A servo motor in a remote camera head drives a spur gear through a small pinion. The design of the pinion is yours.

The gear has 88 teeth of module 0.6, 20° pressure angle, at 33 mm from the motor's axis. Measured from the motor's mounting face, its teeth lie from 14.5 to 20.5 mm. The motor's shaft is 6 mm in diameter, ends at 21.5 mm, and has a flat 2.5 mm from its axis, which runs from 4 mm to the shaft's end.

The pinion is fitted to the motor first, and the two then go in together through a 17 mm bore. Peak torque is 0.29 N m, and speed reaches 6,000 rpm in both directions. The gears are greased. Play shows in the picture, so it must stay small. Forty a year.

The centre distance settles the teeth: 2 × 33 / 0.6 − 88 = 22. That is enough to avoid undercut. The tip diameter is 14.4 mm, which passes the 17 mm bore.

The teeth are 8 mm wide, 1 mm more than the gear on each side, so a small error along the shaft costs no contact. Peak tooth force is 0.29 / 0.0066 = 44 N, which is light. Wear from constant reversing matters more, so I choose 42CrMo4, hobbed and hardened. Tooth thinning is only 0.05 mm.

A hub of 11.5 mm diameter and 7 mm length carries an M3 set screw that bears on the shaft's flat. The hub is just smaller than the 11.7 mm root circle, so the hob runs out over it.

The bore is ground to 6.01 mm after hardening. This keeps the teeth true to the shaft, and with it the play even through a turn.

The part in CadQuery (millimetres):

```python
"""Pinion. z = 0 is the end of the teeth nearer the motor, 13.5 mm from its mounting face; the hub points to the motor, along -Z."""

import math
import cadquery as cq

SPUR_MODULE = 0.6
PINION_TEETH = 22
PINION_W = 8
SPUR_BACKLASH = 0.05
PINION_BORE = 6.01
PINION_HUB = (11.5, 7)


def sin(degrees):
    return math.sin(math.radians(degrees))


def cos(degrees):
    return math.cos(math.radians(degrees))


def polar(radius, degrees):
    return radius * cos(degrees), radius * sin(degrees)


def half_section(*points):
    """A turned piece's outline from (diameter, z) corners."""
    return cq.Workplane("XZ").polyline([(d / 2, z) for d, z in points]).close()


def teeth(module, count, backlash):
    """Outline of a 20 degree involute wheel, with a tooth on +X."""
    pitch, pressure = module * count / 2, math.radians(20)
    base, tip, root = pitch * math.cos(pressure), pitch + module, pitch - 1.25 * module
    involute = lambda angle: math.tan(angle) - angle
    half = lambda r: math.degrees(math.pi / 2 / count - backlash / 2 / pitch + involute(pressure) - involute(math.acos(min(base / r, 1))))
    radii = [root + (tip - root) * k / 4 for k in range(5)]
    outline = cq.Workplane("XY").moveTo(*polar(root, -half(root)))
    for k in range(count):
        turn = 360 * k / count
        outline = (
            outline
            .spline([polar(r, turn - half(r)) for r in radii[1:]], includeCurrent=True)
            .threePointArc(polar(tip, turn), polar(tip, turn + half(tip)))
            .spline([polar(r, turn + half(r)) for r in radii[-2::-1]], includeCurrent=True)
            .threePointArc(polar(root, turn + 180 / count), polar(root, turn + 360 / count - half(root)))
        )
    return outline.close()


hub_d, hub = PINION_HUB
bore = half_section(
    (0, -hub), (PINION_BORE + 0.6, -hub), (PINION_BORE, 0.3 - hub), (PINION_BORE, PINION_W), (0, PINION_W)
).revolve(360, (0, 0), (0, 1))
cross_hole = cq.Workplane("YZ", origin=(0, 0, -hub / 2)).circle(3 / 2).extrude(hub_d)

result = (
    teeth(SPUR_MODULE, PINION_TEETH, SPUR_BACKLASH)
    .extrude(PINION_W)
    .union(cq.Workplane("XY").circle(hub_d / 2).extrude(-hub))
    .cut(bore)
    .cut(cross_hole)
)
```
